- Job: pass the pull of the operator's middle finger to a trigger crank.
- Datum: crank pin axis at rest, on the crank's inner face. x to the wrist, y to the back of the hand, z toward the index side.
- Crank: eye 7.5 mm wide, z = 0 to -7.5, with a flanged bush of 8 mm bore.
- Guide block: 6 mm bore, 5 mm thick, z = 0 to -5, at (10.9, 3.6). It pushes with up to 730 N.
- Finger point at (4.3, -44.3), 100 N. The finger's centre is at z = 15; keep everything beside it below z = 4.
- A plastic finger trough ends at z = 7.8, with M2.5 screws at (7.1, -31.5) and (7.9, -40.4).
- A 6 mm stub on the crank's own axis, at (5.5, -16.1), reaches z = 3.2. It moves away from the lever's arm as the trigger is pulled.
- 40 a year, used dry and indoors.

Three layers meet here: crank and guide on one side, the finger on the other, and a narrow gap between. The arm is a 3 mm plate in that gap, from z = 0.5 to 3.5, and everything else stands on it. Milling from 7075-T6 makes the journals in one piece with the arm. Hard anodising protects them.

The crank journal is 8 mm across and tapped M4 for its retaining screw. The guide pin is 6 mm. At its root, 730 N x 2.5 mm over 21 mm³ gives 87 MPa.

The arm bows to the wrist side round the crank's stub, which lies in the hollow at rest. There it is about 9 mm wide, and 100 N at 28 mm bends it with about 70 MPa. The finger pulls 13 mm above the middle of the plate, so it also twists the arm, hardest where it narrows to about 7 mm by the foot: 1300 N mm over 16 mm³ gives 81 MPa of shear. Even if both peaks met at one point, √(70² + 3 x 81²) = 157 MPa, about a third of the yield strength of 7075-T6. At its end a short pillar steps up to a 3 mm foot behind the trough, so the screws find thread and the space beside the finger stays free.

CAD program (build123d, mm):

```python
"""Middle lever, in the product's coordinates: the brief's datum lies at (65.5, 69.1, -27), and the axes point the same way."""

import math
from functools import cache
from build123d import *

def polar(r, angle):
    return Vector(r * math.cos(math.radians(angle)), r * math.sin(math.radians(angle)))


def heading(v):
    return math.degrees(math.atan2(v.Y, v.X))


def upright(at, angle):
    """A plane through at whose x lies at angle and whose z is the product's."""
    return Plane(at, x_dir=polar(1, angle), z_dir=(0, 0, 1))


FINGER_Z = 30  # each gripper finger's centre from the product's middle plane, z = 0
JOURNAL = 5
MAIN_JOURNAL = 8
LINK_T = 3
HUB_W = 7.5
RUN = 0.03
HEAD_PLAY = 0.1
GAP = 0.5  # between links
END_R = 3.5
LEAD = 0.3  # lead-in of bores, journals and threads
M25 = 2.5
M3 = 3
M4 = 4
RETAINER = {JOURNAL: M3, MAIN_JOURNAL: M4}
CORE = (FINGER_Z - 3, FINGER_Z + 3)  # middle layer of a gripper finger; the crank's inner face is level with its first face
INNER = (CORE[0] - GAP - LINK_T, CORE[0] - GAP)  # layer of this lever's arm
J13 = Vector(71, 53)
TRIGGER_TURN = 28
CRANK_R = 17
J15 = J13 + polar(CRANK_R, 81 + TRIGGER_TURN)
J14 = J15 + polar(11.5, -10 + TRIGGER_TURN)
LEVER_ANGLE = 247.5 + TRIGGER_TURN
FINGER_POINT = J15 + polar(44.5, LEVER_ANGLE)
GUIDE_PIN = 6
GUIDE_T = 5
CRANK = (CORE[0], CORE[0] + HUB_W)
NIPPLE_D = 6
LEVER_FOOT = (19.2, 22.2)
CRADLE = upright(FINGER_POINT, LEVER_ANGLE)
CRADLE_SCREWS = [(-12.5, 4), (-3.5, 4)]


def belt(*nodes):
    """The outline that runs anticlockwise round circles (centre, radius); a negative radius is a hollow."""
    nodes = [(Vector(c), r) for c, r in nodes]
    runs = []
    for (a, ra), (b, rb) in zip(nodes, nodes[1:] + nodes[:1]):
        angle = heading(b - a) - math.degrees(math.asin((rb - ra) / (b - a).length))
        runs.append((a + polar(ra, angle - 90), b + polar(rb, angle - 90), angle))
    edges = []
    for (start, end, angle), following in zip(runs, runs[1:] + runs[:1]):
        edges.append(Edge.make_line(start, end))
        if (following[0] - end).length > 1e-6:
            edges.append(Edge.make_tangent_arc(end, polar(1, angle), following[0]))
    return Face(Wire(edges))


def bar(a, b, width):
    return belt((a, width / 2), (b, width / 2))


def boss(outline, z0, z1, on=Plane.XY, mode=Mode.ADD):
    extrude(on.offset(z0) * outline, amount=z1 - z0, dir=on.z_dir, mode=mode)


def holes(places, d, z0, z1, on=Plane.XY):
    add([on * Solid.make_cylinder(d / 2, abs(z1 - z0), Plane(Vector(p) + Vector(0, 0, min(z0, z1)))) for p in places], mode=Mode.SUBTRACT)


def pillars(places, d, z0, z1, on=Plane.XY):
    add([on * Solid.make_cylinder(d / 2, abs(z1 - z0), Plane(Vector(p) + Vector(0, 0, min(z0, z1)))) for p in places])


def spigots(places, d, root, tip):
    """Round pins for holes of diameter d, with a lead-in at their tips."""
    r, way = (d - RUN) / 2, math.copysign(1, tip - root)
    pillars(places, 2 * r, root, tip - way * LEAD)
    add([Solid.make_cone(r, r - LEAD, LEAD, Plane(Vector(p) + Vector(0, 0, tip - way * LEAD), z_dir=(0, 0, way))) for p in places])


def journal_length(width):
    return GAP + width + HEAD_PLAY


def journals(places, face, way, back=None, d=JOURNAL, width=LINK_T):
    """Journals on the face for eyes of that width, tapped as far as back for a retaining screw."""
    tip = face + way * journal_length(width)
    spigots(places, d, face, tip)
    if back is not None:
        holes(places, RETAINER[d], back, tip)


def cradle_point(x, y):
    return CRADLE.from_local_coords((x, y))


def lever_arm():
    """Bowed round the crank's nipple."""
    return belt((J15, 5.5), (J13, -NIPPLE_D / 2 - 0.7), (cradle_point(*CRADLE_SCREWS[0]), END_R), (cradle_point(-29, 7), 9.5), (J14, 4.5))


@cache
def make_index_lever():
    """The index lever, mirrored below into the middle one: its head has journals for the crank and the guide block; its arm passes beside the finger, and its foot carries the finger trough."""
    screws = [cradle_point(*p) for p in CRADLE_SCREWS]
    with BuildPart() as part:
        boss(lever_arm(), *INNER)
        pillars(screws[:1], 2 * END_R, LEVER_FOOT[1], INNER[0])
        boss(bar(*screws, 2 * END_R), *LEVER_FOOT)
        journals([J15], INNER[1], 1, CRANK[0], MAIN_JOURNAL, HUB_W)
        pillars([J14], GUIDE_PIN + 2, INNER[1], CRANK[0])
        spigots([J14], GUIDE_PIN, CRANK[0], CRANK[0] + GUIDE_T)
        holes(screws[:1], M25, LEVER_FOOT[0], INNER[1])
        holes(screws[1:], M25, *LEVER_FOOT)
    return part.part


piece = make_index_lever()

with BuildPart() as part:
    add(piece)
    mirror(about=Plane.XY, mode=Mode.REPLACE)

result = part.part
```
